This is the turning half of a water swivel on top of a panel-cleaning robot. It carries a level pipe that holds the supply hose clear, and turns endlessly round a fixed upright spindle.

Heights are from the spindle's shoulder. Two 17 × 30 × 7 mm bearings sit at 0 to 7 and 41 to 48 mm; their outer rings turn with your part. Between them the spindle is 17 mm across. It carries O-rings of 1.8 mm cord at 21.5 and 36.5 mm, in grooves with a 14.5 mm floor, and lets water in or out through a cross hole at 29 mm.

The stainless pipe, 18 mm outside with a 2 mm wall, leaves radially at 29 mm; its joint with your part must be watertight. Hose and pipe load it with 41 N m. Water is at 6 bar. The swivel lives outdoors, and we build 300 a year.

Welding to a stainless pipe and standing in water point to 304. The shape is round, so I turn it: 34 mm outside, 48 mm long.

The 41 N m becomes a pair of forces on bearings 41 mm apart, 1,000 N each. The seats are 29.99 mm, a light press, so that the pipe has no play in them. That leaves a 2 mm wall.

The middle bore is 17.5 mm. On a 14.5 mm groove it leaves 1.5 mm for the 1.8 mm cord, a squeeze of 17%. Tapered lead-ins keep the O-rings from being cut. At 29 mm a channel 20.5 mm across and 8 mm wide carries water round the spindle at any angle; its edges are bevelled for the same reason.

The pipe stands in an 18.1 mm socket with a flat floor 12 mm from the axis, and a 7 mm port leads inward. Welding would distort finished bores, so they keep some stock and are cut to size afterwards.

The model, in OpenSCAD:

```openscad
// Swivel housing.

$fn = 180;

THIN_D = 30;
THIN_W = 7;
TIGHT = 0.01;
EDGE = 0.5;  // lead-in chamfers
SMALL_EDGE = 0.3;
BODY_D = 34;
BODY_L = 48;
BODY_EDGE = 1;
ARM_Z = 29;
BODY_BORE = 17.5;
BODY_RELIEF = [26, 1];  // diameter, length
ARM_SEAT = 12;
ARM_PORT = 7;
SEAL_LEAD = [0.6, 1];  // radial width, length
CHANNEL_D = 20.5;
CHANNEL_W = 8;
PIPE_D = 18;
ARM_SOCKET = PIPE_D + 0.1;
THIN_SEAT = [THIN_D - TIGHT, THIN_W + 0.05];  // diameter, depth

function reversed(points) = [for (i = [len(points) - 1 : -1 : 0]) points[i]];

BODY_OUTSIDE = [
    [BODY_D / 2 - BODY_EDGE, 0],
    [BODY_D / 2, BODY_EDGE],
    [BODY_D / 2, BODY_L - BODY_EDGE],
    [BODY_D / 2 - BODY_EDGE, BODY_L]
];

// Bearing seat, relief and the O-rings' lead-in, from the end face inwards.
floor_z = THIN_SEAT[1] + BODY_RELIEF[1];
housing_bore = [
    [THIN_SEAT[0] / 2 + SMALL_EDGE, 0],
    [THIN_SEAT[0] / 2, SMALL_EDGE],
    [THIN_SEAT[0] / 2, THIN_SEAT[1]],
    [BODY_RELIEF[0] / 2, THIN_SEAT[1]],
    [BODY_RELIEF[0] / 2, floor_z],
    [BODY_BORE / 2 + SEAL_LEAD[0], floor_z],
    [BODY_BORE / 2, floor_z + SEAL_LEAD[1]]
];

// Round body, bored alike from both ends.
module body() {
    rotate_extrude()
        polygon(concat(
            BODY_OUTSIDE,
            [for (p = housing_bore) [p[0], BODY_L - p[1]]],
            reversed(housing_bore)
        ));
}

// Ring channel around the bore, with chamfered lips.
module channel() {
    half = [
        [0, CHANNEL_W / 2 + 2 * EDGE],
        [BODY_BORE / 2 - EDGE, CHANNEL_W / 2 + 2 * EDGE],
        [BODY_BORE / 2 + EDGE, CHANNEL_W / 2],
        [CHANNEL_D / 2, CHANNEL_W / 2]
    ];
    translate([0, 0, ARM_Z])
        rotate_extrude()
            polygon(concat([for (p = half) [p[0], -p[1]]], reversed(half)));
}

// Hole for the arm, from y outwards.
module arm_hole(d, y = 0) {
    translate([0, y, ARM_Z])
        rotate([-90, 0, 0])
            cylinder(d = d, h = BODY_D);
}

difference() {
    body();
    channel();
    arm_hole(ARM_SOCKET, ARM_SEAT);
    arm_hole(ARM_PORT);
}
```
